Operators want to read the oil's temperature without opening a sealed transformer. Provide a dry pocket that passes down through the cover into the hot upper oil, so that a thermometer can be fitted or changed at any time.

Heights are from the cover's upper face. The cover is 6 mm steel with a 16.4 mm hole. The thermometer screws in from above with a G1/2 thread, and its probe is up to 10 mm thick and should have about 100 mm of its length in oil. Inside the tank, the nearest steel is a corner plate 18 mm from the pocket's axis.

The oil reaches 90 °C on average and up to 0.3 bar in a fault. It must never find a way into the pocket, because the sealed tank, when hot, would press oil out there, and nobody tops it up. Rain falls on the part above the cover. One per transformer, 600 a year.

A tube with a welded end would put a seam under oil for the transformer's whole life. The pocket is therefore bored from one solid bar, and its only weld is on top of the cover, where it can be seen and tested.

The stem is 16 mm in diameter and enters the cover's hole with 0.2 mm all round. It reaches 120 mm down. The 11 mm bore ends at 108, so 102 mm of it lies below the cover's underside. That leaves a wall of 2.5 mm, thin enough to pass heat readily, and 10 mm between the stem and the corner plate.

The head is 27 mm across and 24 high. It rests on the cover, which sets the depth, and leaves 3 mm of steel round the G1/2 thread. The thread is 15 mm deep, with a plain recess below it for the tool to run out.

S235 welds to the cover. The outside is painted with it, while the thread is masked.

The model, in CadQuery:

```python
"""Thermometer pocket."""

import math
import cadquery as cq

pocket_head = 27
pocket_height = 24
pocket_thread = 20.955
pocket_core = 19.1
pocket_d, pocket_depth, pocket_bore, pocket_floor, pocket_socket_z, pocket_thread_z = 16, 120, 11, -108, 4, 9
tip_radius, rim_radius = 2, 0.5


def drill_point(d):
    """How far the tip of a 118 degree drill leads its full diameter."""
    return d / 2 / math.tan(math.radians(59))


tube, head, thread, core, bore = pocket_d / 2, pocket_head / 2, pocket_thread / 2, pocket_core / 2, pocket_bore / 2
pocket = (
    cq.Workplane("XZ")
    .moveTo(0, -pocket_depth)
    .lineTo(tube - tip_radius, -pocket_depth)
    .tangentArcPoint((tube, -pocket_depth + tip_radius), relative=False)
    .lineTo(tube, 0)
    .lineTo(head, 0)
    .lineTo(head, pocket_height - rim_radius)
    .tangentArcPoint((head - rim_radius, pocket_height), relative=False)
    .lineTo(thread, pocket_height)
    .lineTo(thread, pocket_thread_z)
    .lineTo(core, pocket_thread_z)
    .lineTo(core, pocket_socket_z)
    .lineTo(bore, pocket_socket_z)
    .lineTo(bore, pocket_floor)
    .lineTo(0, pocket_floor - drill_point(pocket_bore))
    .close()
    .revolve(360, (0, 0, 0), (0, 1, 0))
)

result = pocket
```
